Each finger of a robot hand is turned at its knuckle by a worm. This part takes the worm's push and turns the finger's first link.

- Worm: hardened steel, hard-chromed, one start, module 0.6, pitch diameter 6 mm, 25° flanks; its axis lies 10.8 mm behind the knuckle axis.
- Knuckle pin: 3 mm. Two bushes on it leave 4.3 mm between their ends.
- Link: a flat seat in the plane of the knuckle axis and the link, facing the palm side, with an M2 thread 14 mm from the axis.
- Travel: 93°, from 3° behind upright to 90° forward.
- Sensor leads pass the knuckle on the palm side and need room.
- Load: 6.6 N m held at rest, which is 850 N at the teeth; 2.2 N m while turning.
- Greased once, for life; it should be replaceable.
- 8,000 a year.

The finger turns only 93°, so a full gear would waste the space that the leads need. I keep ten teeth of a 26-tooth gear and leave the palm side bare.

With 850 N on teeth this small I estimate about 820 MPa at the root. That rules out bronze, so it is 42CrMo4, hardened, polished and phosphated. At 8,000 a year the teeth can be moulded in. On one side they wrap the worm for line contact, and on the other they run out straight so that the wheel leaves the mould.

An arm reaches along the link to the M2 screw. It takes 6,600/14 = 470 N there, which bends its 3.2 mm root with about 330 MPa. It is 2.4 mm thick at the screw.

The wheel is 4.2 mm wide, which leaves 0.05 mm a side between the bushes. Its 3.02 mm bore slips on the pin, so with screw and pin out it can be renewed.

The model, in build123d:

```python
"""Worm wheel. Z is the knuckle axis, with the origin at mid width; X runs along the link, and with the finger upright the worm lies toward +Y."""

import math
from build123d import *

DRAFT = 1.2  # degrees; the teeth run out with half of it
GRIND = 0.08  # left on moulded faces that are ground
CLEAR = {1.6: 1.8, 2: 2.4, 2.5: 2.9}  # clearance holes
MODULE, TEETH, PRESSURE, BACKLASH = 0.6, 26, 25, 0.07  # chrome and phosphate take 0.03 of the backlash
WORM_D = 6
LEAD = math.pi * MODULE
WORM_Y = (WORM_D + MODULE * TEETH) / 2
WHEEL_W, PLATE_R = 4.2, 7
THROAT_D, RIM_D, THROAT_RISE = MODULE * (TEETH + 2), 17.2, (0.4, 1.2)
GAP_CREST = WORM_D / 2 + 1.15 * MODULE  # root of the wheel, from the axis of the worm
GAPS = [90 + (k - 1.5) * 360 / TEETH for k in range(11)]  # no teeth in front, where the leads pass
ARM_T = 2.4
ARM_SCREW = 14
WHEEL_ARM = [(9, -3.2, 3), (11.5, -ARM_T, 1), (16.5, -ARM_T, 0.5), (16.5, 0), (8.7, 0, 0.8)]
PIN_SEAT = 3.02
EDGE = 0.3
FRONT = Plane.XZ
PLAN = Plane.XY
LEAN = math.tan(math.radians(DRAFT))


def polar(radius, degrees, about=(0, 0)):
    return about[0] + radius * math.cos(math.radians(degrees)), about[1] + radius * math.sin(math.radians(degrees))


def outline(plane, corners):
    with BuildSketch() as flat:
        area = sum(a[0] * b[1] - a[1] * b[0] for a, b in zip(corners, corners[1:] + corners[:1]))
        Polygon(*[c[:2] for c in corners[:: 1 if area > 0 else -1]], align=None)
        for u, v, radius in (c for c in corners if len(c) > 2 and c[2]):
            fillet(flat.vertices().sort_by_distance((u, v, 0))[0], radius)
    return plane * flat.sketch.face()


def box(u0, u1, v0, v1, radius=0):
    return [(u0, v0, radius), (u1, v0, radius), (u1, v1, radius), (u0, v1, radius)]


def turned(profile, plane=PLAN, mode=Mode.ADD):
    """Revolves corners (radius, height) about the plane's normal."""
    return revolve(plane * outline(FRONT, profile), Axis(plane.origin, plane.z_dir), mode=mode)


def bore(at, along, d, depth):
    turned(box(0, d / 2, 0, depth), Plane(at, z_dir=along), Mode.SUBTRACT)


def reamed(at, along, d, depth, lead_in, lead_out=0):
    """A through hole with chamfered mouths."""
    far = [(d / 2, depth - lead_out), (d / 2 + lead_out + 0.1, depth + 0.1)] if lead_out else [(d / 2, depth + 0.1)]
    turned([(0, -0.1), (d / 2 + lead_in + 0.1, -0.1), (d / 2, lead_in), *far, (0, depth + 0.1)], Plane(at, z_dir=along), Mode.SUBTRACT)


def tooth_gap(level):
    """The gap that the worm leaves as it rolls through the wheel, in a plane beside the middle. Below its widest place each flank runs out straight."""
    pitch, lean, screw = MODULE * TEETH / 2, math.tan(math.radians(PRESSURE)), LEAD / math.tau
    crest, floor = math.sqrt(GAP_CREST**2 - max(level, 0) ** 2) - min(level, 0) * LEAN / 2, WORM_Y - RIM_D / 2
    flanks = []
    for way in (-1, 1):
        z = max(level, way * screw / lean)
        flanks.append([])
        for reach in (crest + (floor - crest) * k / 4 for k in range(5)):  # from the worm's axis
            radius, depth = math.hypot(reach, z), reach - WORM_D / 2
            along = way * (LEAD / 4 + BACKLASH / 2 + (z - level) * LEAN / 2 + (WORM_D / 2 - radius) * lean) + screw * math.atan2(z, reach)
            touch = depth / (way * lean * reach / radius + screw * z / radius**2)
            flanks[-1].append(Vector(pitch - depth, touch).rotate(Axis.Z, math.degrees((along - touch) / pitch)))
    with BuildSketch() as gap:
        with BuildLine():
            for flank in flanks:
                Spline(flank)
            low, high = (flank[0] for flank in flanks)
            Spline(low, *[(low * (1 - t) + high * t).normalized() * (WORM_Y - crest) for t in (0.2, 0.8)], high)
            Line(*(flank[-1] for flank in flanks))
        make_face()
    return Pos(0, 0, level) * gap.sketch.face()


def sector(corners, moulded):
    """A plate with these corners and ten teeth. They are throated on one side, so that they leave the mould, and touch the worm along lines."""
    (first, middle, last), half, stock = GAPS[:: len(GAPS) // 2], WHEEL_W / 2, GRIND * moulded
    with BuildPart() as gap:
        loft([tooth_gap((WHEEL_W + 0.2) * k / 10) for k in range(-5, 6)])
    with BuildPart() as wheel:
        turned([(0, -half), (THROAT_D / 2, -half), *zip((THROAT_D / 2, RIM_D / 2), THROAT_RISE), (RIM_D / 2, half), (0, half)])
        for turn in GAPS:
            add(gap.part.rotate(Axis.Z, turn), mode=Mode.SUBTRACT)
        extrude(outline(PLAN, [(0, 0), *(polar(RIM_D, turn) for turn in (first, middle, last))]), amount=WHEEL_W, both=True, mode=Mode.INTERSECT)
        extrude(outline(PLAN, [polar(PLATE_R, last), *corners, polar(PLATE_R, first)]), amount=half, both=True)
        reamed((0, 0, -half), (0, 0, 1), PIN_SEAT - 2 * stock, WHEEL_W, EDGE + stock, EDGE + stock)
    return wheel.part


moulded = False

with BuildPart() as wheel:
    add(sector(WHEEL_ARM, moulded))
    if not moulded:
        bore((ARM_SCREW, 0, 0), (0, -1, 0), CLEAR[2], ARM_T)

result = wheel.part
```
